- Where a drone's skid enters its landing leg, an M3 x 25 screw and lock nut pass across both round tubes. This part gives head and nut a proper seat and supports the leg's end.
- Datum: the screw's horizontal axis, which crosses the tubes' common axis 15 above the ground.
- Leg: 16 mm outside, 1.5 wall, ending 6 from the screw. The skid inside it is 12.7 mm.
- Foam on the leg begins 16 from the screw, on the other side.
- The part must stay off the ground.
- Load: up to 190 N across the joint in a hard landing.
- Mud and spray. 1200 a year.

A screw head on a round 16 mm tube touches at two points and dents it. The collar turns that into two flat seats. I mill it from 6061-T6 and anodise it.

The outside is 21 mm square with 7 mm corners, leaving flats 7 mm wide for a 5.5 mm screw head and nut. Across 21 mm, the M3 x 25 screw has 4 mm left for the lock nut. The underside stays 4.5 mm off the ground.

The bore is 16.1 mm with a lead-in, so the collar slides over the leg and supports it where the cross hole lies close to the end. A length of 12 mm puts the screw in the middle and one face level with the leg's end. It also stays 10 mm short of the foam. The 3.4 mm cross hole goes straight through.

The model, in OpenSCAD:

```openscad
// Skid collar. Origin where the screw's axis crosses the tubes'; x runs along the screw and z along the tubes, which lie level on the drone.

$fn = 96;

LEAD_IN = 0.5;
SLIP = 0.1;  // play of a tube in its socket
CLEAR_3 = 3.4;
LUG_W = 21;
TEE_CORNER = 7;
LEG_D = 16;
SKID_COLLAR_L = 12;
eps = 0.01;

// A bore from z = 0 down, with a lead-in.
module seat(d, depth) {
    rotate_extrude()
        polygon([
            [0, eps],
            [d / 2 + LEAD_IN, eps],
            [d / 2 + LEAD_IN, 0],
            [d / 2, -LEAD_IN],
            [d / 2, -depth - eps],
            [0, -depth - eps]
        ]);
}

module collar() {
    difference() {
        linear_extrude(SKID_COLLAR_L, center = true)
            offset(r = TEE_CORNER)
                square(LUG_W - 2 * TEE_CORNER, center = true);
        translate([0, 0, SKID_COLLAR_L / 2])
            seat(LEG_D + SLIP, SKID_COLLAR_L);
        rotate([0, 90, 0])
            cylinder(r = CLEAR_3 / 2, h = 2 * LUG_W, center = true);
    }
}

collar();
```
